Design the upper arm of a small bench robot, 200 a year. It joins two upright joints 230 mm apart and holds the same reducer at each. The reducer's housing has a 72 mm body, 27 mm long, under a flange 93 mm across that rests on the link's upper face; six M5 screws on an 82 mm circle come from below, pass through the flange and end in the motor's adapter. A 2.5 mm pin on that circle, 15° from a screw, clocks each housing. What the reducer turns begins 28 mm below the link's upper face. Bending at the shoulder reaches 110 N m in a power cut. Two cable stays are held by pairs of M4 screws: one pair under the link, 72 and 88 mm from the shoulder and 36 mm off the centre line, the other on the opposite edge at 105 mm, 7 and 19 mm above the underside. To set a joint's zero, a 4 mm pin comes up through the part below into the link, 42 mm from the joint's axis, at 45° from the direction shoulder to elbow, toward that opposite edge.

Both seats must be parallel and at the right distance, so the link is one flat piece of 6061-T6 plate, with both 72 mm seats bored in one set-up. Its outline is a slot 93 mm wide, the same as the reducers' flanges, which leaves a 10.5 mm wall round each housing.

The thickness is 25 mm. That holds nearly all of the 27 mm body and keeps 3 mm of air above the part that the reducer turns. Strength is no issue: the two walls beside a housing, taken at their thinnest, have 2 × 8.5 × 25² / 6 = 1,770 mm³, so 110 N m gives 62 MPa.

The M5 heads are sunk 5.5 mm into the underside. Their counterbores come within 0.5 mm of the seat, so a 76 mm relief opens them into it and leaves no sliver. The stays' M4 threads are 8 mm deep. Reamed 4 mm holes underneath take a pin for setting each joint's zero.

The model, in CadQuery:

```python
"""Link one."""

import math
import cadquery as cq

PITCH = {3: 0.5, 4: 0.7, 5: 0.8, 6: 1.0}
CLEAR = {3: 3.4, 4: 4.5, 5: 5.5, 6: 6.6}
COUNTERBORE = {3: (6.0, 4.0), 4: (7.5, 4.5), 5: (9.0, 5.5), 6: (10.5, 7.0)}  # diameter, depth
DRILL_POINT = 140
EDGE = 0.4  # broken edges
LEAD_IN = 0.5  # mouths of bores
SIZE_20 = dict(od=93, body=72, ring=82, m=5, zero_pin=(42, 45))
RING_N = 6  # screws from the link, and as many between them from the adapter
HOUSING_PIN_TURN = 90 / RING_N  # midway between two of them
HEAD_RELIEF = 76  # the counterbores round a size 20 seat open into it
DIAMOND_PIN = dict(shank=(2.5, 4))  # diameter, length
ZERO_D, ZERO_DEPTH = 4, 6  # H7 holes at zero_pin (radius, angle) line up when a joint is straight, for a pin put in from below
LINK_1 = 230
LINK_1_T = 25
LINK_1_SPARE = [(64, -37), (LINK_1 / 2, 37)]
SLEEVE_D = 13
SADDLE = dict(wall=1.5)
STAY = dict(tap=8)
HOOP_STAY = dict(x=105, holes=(7, 19))  # on link one's far edge; holes count from the link's underside
ELBOW_STAY = dict(x=80, holes=[(-28, y) for y in (-8, 8)])  # x: this stay's place from the shoulder
ELBOW_STAY_Y = SLEEVE_D / 2 + SADDLE["wall"]  # from the stay's leg to its cables, which lie on the link's centre line
LINK_1_STAY_HOLES = [(ELBOW_STAY["x"] + v, u - ELBOW_STAY_Y) for u, v in ELBOW_STAY["holes"]]


def circle_of(d, n, start=0.0, x=0.0):
    """n places on a circle."""
    angles = [math.radians(start + 360 * k / n) for k in range(n)]
    return [(x + d / 2 * math.cos(a), d / 2 * math.sin(a)) for a in angles]


def link_ring(unit, x=0.0):
    return circle_of(unit["ring"], RING_N, x=x)


def housing_pin(unit, x=0.0):
    return circle_of(unit["ring"], 1, HOUSING_PIN_TURN, x)


def zero_hole(unit, x=0.0):
    radius, angle = unit["zero_pin"]
    return circle_of(2 * radius, 1, angle, x)


def under(points):
    """Places on the lower face, where y runs the other way."""
    return [(x, -y) for x, y in points]


def revolved(profile):
    """A profile of (radius, z) turned about z."""
    return cq.Workplane("XZ").polyline(profile).close().revolve(360, (0, 0, 0), (0, 1, 0)).val()


def drill_end(d, depth):
    return [(d / 2, -depth), (0, -depth - d / 2 / math.tan(math.radians(DRILL_POINT / 2)))]


def tapped(m, depth):
    """A blind thread, drilled three pitches deeper."""
    core = m - PITCH[m]
    return revolved([(0, 0), (m / 2, 0), (m / 2, -depth), (core / 2, -depth), *drill_end(core, depth + 3 * PITCH[m])])


def reamed(d, depth):
    """A blind H7 dowel hole, drilled 0.2 under and 1 deeper."""
    return revolved([(0, 0), (d / 2, 0), (d / 2, -depth), (d / 2 - 0.1, -depth), *drill_end(d - 0.2, depth + 1)])


top = cq.Workplane("XY", origin=(0, 0, LINK_1_T))
bottom = cq.Workplane(cq.Plane(origin=(0, 0, 0), xDir=(1, 0, 0), normal=(0, 0, -1)))
far_edge = cq.Workplane("ZX", origin=(HOOP_STAY["x"], SIZE_20["od"] / 2, 0))

joints = [(0, 0), (LINK_1, 0)]
stay_thread = tapped(4, STAY["tap"])
pin_hole = reamed(*DIAMOND_PIN["shank"])
zero_pin_hole = reamed(ZERO_D, ZERO_DEPTH)
head_d, head_depth = COUNTERBORE[SIZE_20["m"]]

link = (
    cq.Workplane("XY")
    .center(LINK_1 / 2, 0)
    .slot2D(LINK_1 + SIZE_20["od"], SIZE_20["od"])
    .extrude(LINK_1_T)
    .faces("|Z")
    .edges()
    .chamfer(EDGE)
)

# H7 seats with their lead-ins, housing pins and spare threads
link = (
    link.copyWorkplane(top)
    .pushPoints(joints)
    .cskHole(SIZE_20["body"], SIZE_20["body"] + 2 * LEAD_IN, 90)
    .pushPoints(housing_pin(SIZE_20) + housing_pin(SIZE_20, LINK_1))
    .cutEach(lambda loc: pin_hole.moved(loc), True)
    .pushPoints(LINK_1_SPARE)
    .cutEach(lambda loc: stay_thread.moved(loc), True)
)

# housing screws, head relief, zero pins and the elbow stay's threads
link = (
    link.copyWorkplane(bottom)
    .pushPoints(under(link_ring(SIZE_20) + link_ring(SIZE_20, LINK_1)))
    .cboreHole(CLEAR[SIZE_20["m"]], head_d, head_depth)
    .pushPoints(joints)
    .hole(HEAD_RELIEF, head_depth)
    .pushPoints(under(zero_hole(SIZE_20) + zero_hole(SIZE_20, LINK_1)))
    .cutEach(lambda loc: zero_pin_hole.moved(loc), True)
    .pushPoints(under(LINK_1_STAY_HOLES))
    .cutEach(lambda loc: stay_thread.moved(loc), True)
)

# the hoop stay's threads
link = (
    link.copyWorkplane(far_edge)
    .pushPoints([(z, 0) for z in HOOP_STAY["holes"]])
    .cutEach(lambda loc: stay_thread.moved(loc), True)
)

result = link
```
